All the power and signal cables of a machine cabinet enter at one place at its rear, through eight bulkhead couplers and a cable gland with the same thread, hexagon and nut. Design the plate that carries them. It hangs under a level steel rail that has two M6 threads 160 mm apart, 30 mm inward from the plane of the couplers' flanges. Each coupler has an M25 thread 10 mm long, a 30 mm hexagon outside and a lock nut 5 mm thick and 30 mm across flats inside. Fingers must get round each plug. Pushing a plug home takes up to 100 N. The plate must also earth the couplers' shells. The place is dry and indoors, and ten plates are made a year.

The coupler's thread settles the thickness: 10 mm less a 5 mm nut leaves 5 mm at most. I take 3 mm sheet, laser cut and bent once, which suits ten a year with no tooling.

The plate is 220 x 200 mm with a 50 mm lip folded inward at the top. Two 6.6 mm holes in the lip meet the rail's threads. The nine 25.5 mm holes stand in three rows, 70 mm apart across and 55 mm down, so neighbouring hexagons leave at least 20 mm for fingers. The top row is 50 mm below the rail.

A 100 N push on the bottom row, 160 mm down, bends the top with 16 N·m. Over 220 mm of 3 mm sheet that is 48 MPa, and the row of holes nearest the bend sees about the same.

Galvanised steel stays unpainted, so the shells and the rail screws make contact on bare zinc.

CAD program (CadQuery, mm):

```python
"""Connector plate. Its outer face on y = 0; it hangs under the rail at z = 0."""

import cadquery as cq

CLEAR = {3: 3.4, 4: 4.5, 5: 5.5, 6: 6.6, 8: 9, 10: 11, 12: 13.5}
CAB_BACK = 2620
TUBE = 80
CONNECTOR_PLATE = (220, 200)
CONNECTOR_T = 3
CONNECTOR_Y = 2610
CONNECTOR_SCREW_X = 80
CONNECTORS = [(x, z) for z in (-50, -105, -160) for x in (-70, 0, 70)]  # under the rear top rail
COUPLER_HOLE = 25.5
CONNECTOR_LIP = 50


def bend_radius(t):
    return t if t < 3 else 1.5 * t


def connector_plate_screws():
    y = CAB_BACK - TUBE / 2 - CONNECTOR_Y
    return [(-CONNECTOR_SCREW_X, y), (CONNECTOR_SCREW_X, y)]


wide, high = CONNECTOR_PLATE
inner = bend_radius(CONNECTOR_T)
outer = inner + CONNECTOR_T

plate = (
    cq.Workplane("YZ")
    .polyline([
        (0, -high),
        (0, 0),
        (-CONNECTOR_LIP, 0),
        (-CONNECTOR_LIP, -CONNECTOR_T),
        (-CONNECTOR_T, -CONNECTOR_T),
        (-CONNECTOR_T, -high),
    ])
    .close()
    .extrude(wide / 2, both=True)
    .edges(cq.selectors.NearestToPointSelector((0, 0, 0)))
    .fillet(outer)
    .edges(cq.selectors.NearestToPointSelector((0, -CONNECTOR_T, -CONNECTOR_T)))
    .fillet(inner)
)

screw_holes = (
    cq.Workplane("XY")
    .pushPoints(connector_plate_screws())
    .circle(CLEAR[6] / 2)
    .extrude(-CONNECTOR_T)
)
coupler_holes = (
    cq.Workplane("XZ")
    .pushPoints(CONNECTORS)
    .circle(COUPLER_HOLE / 2)
    .extrude(CONNECTOR_T)
)

result = plate.cut(screw_holes).cut(coupler_holes)
```
